Hardened steel gear pins, 1.99 mm in diameter, end in the glass-filled nylon housing of a small servo, and at three of their four ends something must spread their pressure on the nylon. Design the piece that goes between them. The worst pin end brings 250 N sideways at a jam and enters by only 1.65 mm. The housing offers bosses 6.2 mm across, which must keep at least 1 mm of wall, with pockets 1.6 to 1.85 mm deep, and the gears may not rub on the nylon. Pins slide in by hand, and a greased steel pinion turns against the open end at up to 3,500 rpm. Each servo has three, so 60,000 are needed a year.

On bare nylon, 250 N over 1.99 x 1.65 mm would be 76 MPa, held for as long as the wheel is jammed. A bush 4.0 mm across spreads it to about 34 MPa and leaves 1.1 mm of wall in the boss.

Brass C360 suits both jobs: it bears the pin, runs against greased steel, and turns quickly from bar. At 60,000 a year the bush should drop off the lathe finished, so turning, knurling and reaming are done in one holding. The knurl grips the nylon.

It is 2.0 mm long, so it stands out of its pocket by at least 0.15 and keeps the gear off the nylon. The bore is reamed to 2.03, so the pin slides in with 0.04 of play. At the gear's end both edges have 0.2 mm chamfers, which guide the pin and leave a flat ring for the gear to run on. At the other end only the outer edge is chamfered, to start it in its pocket.

CAD program (build123d, mm):

```python
"""Pin bush. Its outside is knurled, but drawn plain."""

from build123d import *

TOOTH_CHAMFER = 0.1
PIN_BORE = 2.03
BUSH_D = 4.0
BUSH_L = 2.0
ON_BASE = (Align.CENTER, Align.CENTER, Align.MIN)

with BuildPart() as bush:
    Cylinder(BUSH_D / 2, BUSH_L, align=ON_BASE)
    Cylinder(PIN_BORE / 2, BUSH_L, align=ON_BASE, mode=Mode.SUBTRACT)
    chamfer(bush.edges().filter_by(GeomType.CIRCLE).group_by(Axis.Z)[-1], 2 * TOOTH_CHAMFER)
    chamfer(bush.edges().filter_by(GeomType.CIRCLE).group_by(Axis.Z)[0].sort_by(SortBy.RADIUS)[-1], 2 * TOOTH_CHAMFER)

result = bush.part
```
